All control boxes of a mobile robot, 3.7 kg together, stand on one plate that is fitted out on the bench and put in whole.

Positions (x, y) in mm from the middle.
- It rests on three 20 mm cross tubes at y = −255, 0, 255, with M4 threads at x = −122 and 26 in each.
- The frame posts' inner faces stand at x = ±133.
- Boxes, M4 from above: (−104,−45) (0,25) (−103,36) (−13,136) (30,42) (114,142) (28,164) (112,236) (63,−58) (113,30) (64,−127) (78,−73) (104,−127) (118,−73) (53,−240) (73,−180) (98,−240) (118,−180) (−24,155) (−8,201) (−92,184) (−56,240).
- Circuit board on 4.2 mm press-in standoffs: x = −120, −40, 40; y = −177, −67.
- Motor plugs up to 19 × 13 pass at (−56,160) (−81,160) and (56,−160) (81,−160); a loom at (21,−27).
- Looms must be tied down.
- 60 a year.

Once the plate is in, its underside is out of reach, so every box screw needs a fixed thread. I laser cut 2 mm S235 and drill it for 22 M4 clinch nuts. Six 4.2 mm holes take the board's standoffs. Zinc plating follows.

The plate measures 262 × 534 mm, which leaves 2 mm to the posts on each side. It needs no folded edges: half the boxes' weight, 18 N on a simply supported 255 mm span, bends it by 0.1 mm.

Two slots of 62 × 30 mm let both plugs of each motor through together, and one of 36 × 16 mm passes the loom. For the ties I cut nine pairs of 3 × 8 mm slots. The 4 mm of steel between two slots serves as the bridge, so no extra mounts are needed there. The six fixing holes are 5 mm, to take up the tubes' welding errors.

The model, in CadQuery:

```python
"""Electronics plate. x and y run from its middle; z = 0 is the floor, 300 below its underside."""

import cadquery as cq

TUB_TOP = 300
SHEET = 2
CROSS_YS = (-255, 0, 255)
MOTOR_Y = 160
CLINCH = {4: (5.4, 7.9), 5: (6.4, 8.7)}  # shank and body

PLATE_SCREW_XS = (-122, 26)
PLATE_Z = TUB_TOP + SHEET


class Unit:
    """A bought box on the electronics plate, with two screw ears."""

    def __init__(self, at, size):
        self.at = at
        self.size = size

    @property
    def ears(self):
        x, y = self.at
        return [(x + way * (self.size[0] / 2 - 10), y + way * (self.size[1] / 2 + 5)) for way in (-1, 1)]


UNITS = {
    "Wheel driver-1": Unit((-52, -10), (124, 60, 36)),
    "Computer-1": Unit((-58, 86), (110, 90, 42)),
    "Arm controller-1": Unit((72, 92), (104, 90, 42)),
    "Router-1": Unit((70, 200), (104, 62, 28)),
    "Safety relay-1": Unit((88, -14), (70, 78, 45)),
    **{f"Contactor-{n}": Unit((x, -100), (34, 44, 44)) for n, x in ((1, 71), (2, 111))},
    "Converter 12 V-1": Unit((63, -210), (40, 50, 30)),
    "Converter 24 V-1": Unit((108, -210), (40, 50, 22)),
    "Inertial unit-1": Unit((-16, 178), (36, 36, 20)),
    "Speaker-1": Unit((-74, 212), (56, 46, 28)),
}
BASE_BOARD = (-40, -122)
BASE_BOARD_POSTS = [(BASE_BOARD[0] + x, BASE_BOARD[1] + y) for x in (-80, 0, 80) for y in (-55, 55)]
TIES = {"left": [(-123, y) for y in (-30, 35, 110, 215)], "centre": [(38, -28), (9, 45), (9, 120), (10, 200)], "right": [(24, -215)]}  # bridges for cable ties
RELEASE_SLOT = (21, -27)
ELECTRONICS_SCREWS = [(x, y) for x in PLATE_SCREW_XS for y in CROSS_YS]
ELECTRONICS_HOLES = [ear for unit in UNITS.values() for ear in unit.ears]


def make_electronics_plate():
    plate = (
        cq.Workplane("XY", origin=(0, 0, TUB_TOP))
        .rect(262, 534)
        .extrude(SHEET)
        .edges("|Z")
        .fillet(6)
    )
    return (
        plate.faces(">Z")
        .workplane(origin=(0, 0, PLATE_Z))
        .pushPoints([(-74, MOTOR_Y - 2), (74, 2 - MOTOR_Y)])
        .slot2D(62, 30)
        .cutThruAll()
        .pushPoints([RELEASE_SLOT])
        .slot2D(36, 16, 90)
        .cutThruAll()
        .pushPoints([(x + side, y) for row in TIES.values() for x, y in row for side in (-3.5, 3.5)])
        .slot2D(8, 3, 90)
        .cutThruAll()
        .pushPoints(ELECTRONICS_SCREWS)
        .hole(5)
        .pushPoints(ELECTRONICS_HOLES)
        .hole(CLINCH[4][0])
        .pushPoints(BASE_BOARD_POSTS)
        .hole(4.2)
    )


result = make_electronics_plate()
```
